Two identical shafts turn a robot's last axis through a pair of mitre gears; 600 are needed a year.

Along the axis from the gear-side face of the first bearing:
- Bearings 10 x 22 x 6 mm at 0 to 6 and 25 to 31, with a spacer between their inner rings. The rings should be tight on the shaft.
- Mitre gear, bore 8 mm, from -14 to 0, held against the first bearing.
- On one of the two, a lip seal for a 14 mm shaft at 31 to 34.
- Pulley or reducer hub, bore 8 mm, from 34 to 47.
- Both hubs have keyways for 2 x 2 x 8 mm keys and are held by end screws with washers.
- 1.3 N m at peak, 3,600 rpm. Grease at the gear's end.

Everything sits in one line, so the shaft is a row of steps, turned from C45: 8 mm for the gear, 10 for both bearings, a 14 mm collar, and 8 again for the pulley or hub.

The collar does two jobs. It is the shoulder for the second bearing, and the seal runs on it. The gear's screw then pulls gear, bearings and spacer against it as one stack. For that the 10 mm seat starts 0.5 mm inside the first bearing, and both ends stop 0.5 mm short of their hubs, so the washers press on the hubs and not on the shaft.

The seats are 10.001 to 10.012 mm, which keeps the inner rings tight. The collar's rim passes the seal's lip at 2.6 m/s, where soft steel would wear and turning marks would carry grease out. It is therefore hardened to at least 45 HRC and ground without feed to Ra 0.2 to 0.8 µm. At 1.3 N m a key bears about 330 N, or 70 MPa on the 0.8 mm that stands out. The keyways are milled 1.2 mm deep, and each end is tapped M3.

CAD program (CadQuery, mm):

```python
"""Bevel shaft, along Z, with the gear at its lower end. z = 0 is the wrist centre, where the axes of both shafts meet;
the first bearing's face, from which the brief measures, is at z = 27."""

import cadquery as cq

SMALL_SHAFT, SMALL_SHOULDER, SMALL_KEY = 8, 5, 2  # 150 W, J5 and J6
PULLEY_LENGTH = 16
FORK_FLOOR = 56
INPUT_SEAL = (14, 22, 3)
WRIST_HALF = 42
CARTRIDGE = (27, WRIST_HALF, 58)  # nose, seat, end, from the wrist centre
PULLEY_Y = FORK_FLOOR + SMALL_SHOULDER
PITCH = {3: 0.5}
TAP_DRILL = {3: 2.5}


def tap(size, depth):
    """A metric coarse thread; a blind one is drilled three pitches deeper."""
    r, end = TAP_DRILL[size] / 2, depth + 3 * PITCH[size]
    return (
        cq.Workplane("XZ")
        .polyline([(0, 0), (size / 2, 0), (size / 2, -depth), (r, -depth), (r, -end), (0, -end - 0.364 * r)])
        .close()
        .revolve(360, (0, 0), (0, 1))
    )


BEVEL_SHAFT = (13.5, PULLEY_Y + PULLEY_LENGTH - 3.5)
BEVEL_KEYS = (21, PULLEY_Y + 6)

(start, end), (nose, _, top) = BEVEL_SHAFT, CARTRIDGE
r, seat, collar = SMALL_SHAFT / 2, 10.01 / 2, INPUT_SEAL[0] / 2

shaft = (
    cq.Workplane("XZ")
    .polyline([
        (0, start), (r - 0.4, start), (r, start + 0.4), (r, nose + 0.5),
        (seat - 0.5, nose + 0.5), (seat, nose + 1), (seat, top),
        (collar - 0.5, top), (collar, top + 0.5), (collar, PULLEY_Y - 0.5), (collar - 0.5, PULLEY_Y),
        (r, PULLEY_Y), (r, end - 0.4), (r - 0.4, end), (0, end),
    ])
    .close()
    .revolve(360, (0, 0), (0, 1))
)

keyways = (
    cq.Workplane("YZ", origin=(r, 0, 0))
    .pushPoints([(0, at) for at in BEVEL_KEYS])
    .slot2D(8, SMALL_KEY, 90)
    .extrude(-1.2)
)

result = (
    shaft.cut(keyways)
    .cut(tap(3, 8).translate((0, 0, end)))
    .cut(tap(3, 8).rotate((0, 0, 0), (1, 0, 0), 180).translate((0, 0, start)))
)
```
